This plate is the root hinge of an artificial beetle's left wing. It folds the wing back and lets it pitch, and it carries the actuators for both.

- Datum: fold axis = z, span = x, origin midway in the fork.
- Fork: 1.4 mm slot, 0.67 mm pin, slot floor 1.35 mm behind the axis. It is 2.8 mm thick, its nose is rounded at 1.2 mm about the axis, and the plate turns 85° in it. The pin's head, on top of the fork, is a spool 2.4 mm across and 0.5 mm high, on which the fold actuator pulls.
- The wing pitches ±45° about x on a pivot whose 0.55 mm tip, 0.8 mm long, is held in this plate. The wing's hub, 1.7 mm across, starts at x = 2.8.
- Two actuators, each with a block 2.4 mm wide and 0.5 mm thick whose front face is at y = 5.4, pull toward -y. One is centred on x = 0, z = 1.53, with its foot toward -z. The other is centred on x = 3.3, z = 0, with its foot toward -x. Each foot reaches 1.07 mm from its centre. Each pulls up to 1.4 N, and its coils reach 90 °C.
- Two 0.3 mm sheaths start at x = 2.6, y = ±0.45, z = 1.575, and run along +x.
- The body leaves 1.8 mm below the origin, where the folded plate lies over the back, and 6.9 mm toward +y.
- 50 a year, indoors.

Two crossing axes, two actuator seats and two sheath seats have to meet within a few millimetres. Printing in resin makes that one piece, and the holes that matter are drilled. The resin must be a grade that bears 100 °C, as the coils reach 90 °C.

A 1.2 mm tongue turns in the fork with 0.1 mm on each side. From it a 1.7 mm round stub reaches x = 2.7, which leaves 0.1 mm to the wing's hub. The pivot's tip sits in a 0.6 mm hole in the stub's end.

An arm 1.1 mm broad runs back to y = 6.3 with a pad for each actuator. Each block's foot drops into a pocket, so the pocket's wall takes the 1.4 N and the glue only locates it. A web ties the fold actuator's pad to the arm, as that pad lies off to one side. With the actuators aboard, both cords pull straight whatever the wing's angle.

A small post holds the sheaths in 0.4 mm holes, where they slide until the cords are taut and are then glued. The lowest point is 1.6 mm under the origin, inside the 1.8 mm allowed.

The model, in OpenSCAD:

```openscad
/* Axillary plate.

The hinge plate that folds the wing back. The wing pitches on its stub, and its post holds the tip's sheaths.

Its arm carries the muscles for fold and pitch, so that their cords run bare and straight to their drums. */

$fn = 96;
eps = 0.01;

GLUE = 0.03;
TONGUE = 1.2;
SLOT = 1.4;
FORK = 2.8;
END_PLAY = (SLOT - TONGUE) / 2;
PIN_HOLE = 0.7;
PIVOT_SEAT = 0.6;
PIVOT_TIP = 0.8;
SPOOL_HIGH = 0.35;
FLANGE = 0.15;
DRUM_R = 1.05;
DRUM_NECK = 1.4;
TERMINAL = 0.5;
FOOT = 0.55;
COIL_GAP = 0.02;
TENDON_T = 0.1;
TENDON_W = 0.2;
SHEATH_SEAT = 0.4;

// Wing muscle: 3.2% of strain in the wing's pitch
START = 2.25;
ANCHOR = 5.4;
LANE = 0.68;
COIL = 0.5;
ABREAST = 2;

WING_DRUM = 1.0;
WING_HUB_R = 0.85;
STUB = [1.5, 2.7];  // from and to
AXILLARY_ARM = 1.1;  // the arm's breadth
PAD_DEPTH = 1.6;  // from a wing muscle's middle to the back of its pad
AXILLARY_WEB = [[0.3, 0.5], [1.6, 0.5], [1.6, 4.7], [-0.8, 4.7]];
TIP_POST = [1.9, 2.6];
SHEATH_GAP = 0.45;  // from the middle of the sheaths' post to its holes
SHEATH_HALF = 1.0;  // and to its ends

FOLD_Z = (FORK + TENDON_W) / 2 + GLUE;  // level with the fold pivot's spool
SHEATH_Z = (FORK + SPOOL_HIGH) / 2;

bundle_width = ABREAST * (COIL + COIL_GAP);
terminal_half = LANE + bundle_width / 2;

// A free bundle lies in line with its cord, which leans outward on its way to the drum.
splay = asin((DRUM_R + TENDON_T / 2) / norm([ANCHOR, LANE])) - atan2(LANE, ANCHOR);

// The fold muscle's pad, along Y and Z
pad_y = [ANCHOR - 0.8, ANCHOR + TERMINAL + 0.4];
pad_z = [FOLD_Z - PAD_DEPTH, FOLD_Z - bundle_width / 2 - 0.1];


module block(x0, x1, y0, y1, z0, z1) {
    translate([x0, y0, z0])
        cube([x1 - x0, y1 - y0, z1 - z0]);
}

module prism(points, z0, z1) {
    translate([0, 0, z0])
        linear_extrude(z1 - z0)
            polygon(points);
}

module rod_x(x0, x1, d) {
    translate([x0, 0, 0])
        rotate([0, 90, 0])
            cylinder(h = x1 - x0, d = d);
}

// on the wing
module pitch_drum() {
    translate([STUB[1] + END_PLAY + WING_DRUM / 2, 0, 0])
        rotate([0, 90, 0])
            rotate([0, 0, -90])
                children();
}

// on the axillary plate
module fold_pull() {
    translate([0, 0, FOLD_Z])
        rotate([0, 0, -90])
            children();
}

// A drum's blank, with the neck that carries it toward +X.
module tongue(length) {
    cylinder(h = TONGUE, r = DRUM_R + FLANGE, center = true);
    block(0, length, -DRUM_NECK / 2, DRUM_NECK / 2, -TONGUE / 2, TONGUE / 2);
}

// The post for the tip's sheaths, with a root that reaches into the neck.
module tip_post() {
    root = 0.1;
    block(TIP_POST[0], TIP_POST[1], -SHEATH_HALF, SHEATH_HALF, 0, SHEATH_Z + 0.5);
    block(TIP_POST[0] - root, TIP_POST[0] + root,
          -DRUM_NECK / 2, DRUM_NECK / 2, 0, TONGUE / 2);
}

// A pad, on the -Z side, for the foot of a muscle's terminal block.
module terminal_pad(depth) {
    half = terminal_half + 0.4;
    block(-ANCHOR - TERMINAL - 0.4, 0.8 - ANCHOR, -half, half,
          -depth, -bundle_width / 2 - 0.1);
}

// The foot's seat in its pad, and the room for block and coils.
module terminal_pocket() {
    half = terminal_half + 0.05;
    deep = bundle_width / 2 + 0.08;
    back = -ANCHOR - TERMINAL - 0.05;
    spread = half + (ANCHOR - START) * tan(splay) + 0.1;
    block(back, GLUE - ANCHOR, -half, half, -bundle_width / 2 - FOOT - GLUE, 0);
    prism([[back, -half], [-ANCHOR, -half], [-START, -spread],
           [-START, spread], [-ANCHOR, half], [back, half]], -deep, deep);
}

// A sheath is slid along its hole until the tendon is taut, and glued.
module sheath_holes() {
    for (k = [1, -1])
        translate([0, k * SHEATH_GAP, SHEATH_Z])
            rod_x(TIP_POST[0] - 0.05, TIP_POST[1] + 0.05, SHEATH_SEAT);
}

module axillary_plate() {
    difference() {
        union() {
            tongue(TIP_POST[0]);
            rod_x(STUB[0], STUB[1], 2 * WING_HUB_R);
            block(STUB[0], STUB[0] + AXILLARY_ARM, 0, pad_y[1], -TONGUE / 2, TONGUE / 2);
            prism(AXILLARY_WEB, pad_z[0], TONGUE / 2);
            fold_pull() terminal_pad(PAD_DEPTH);
            pitch_drum() terminal_pad(PAD_DEPTH);
            block(0, TIP_POST[0], pad_y[0], pad_y[1], pad_z[0], pad_z[1]);
            tip_post();
        }
        cylinder(h = 3, d = PIN_HOLE, center = true);
        rod_x(STUB[1] - PIVOT_TIP - 0.1, STUB[1] + eps, PIVOT_SEAT);
        sheath_holes();
        fold_pull() terminal_pocket();
        pitch_drum() terminal_pocket();
    }
}

axillary_plate();
```
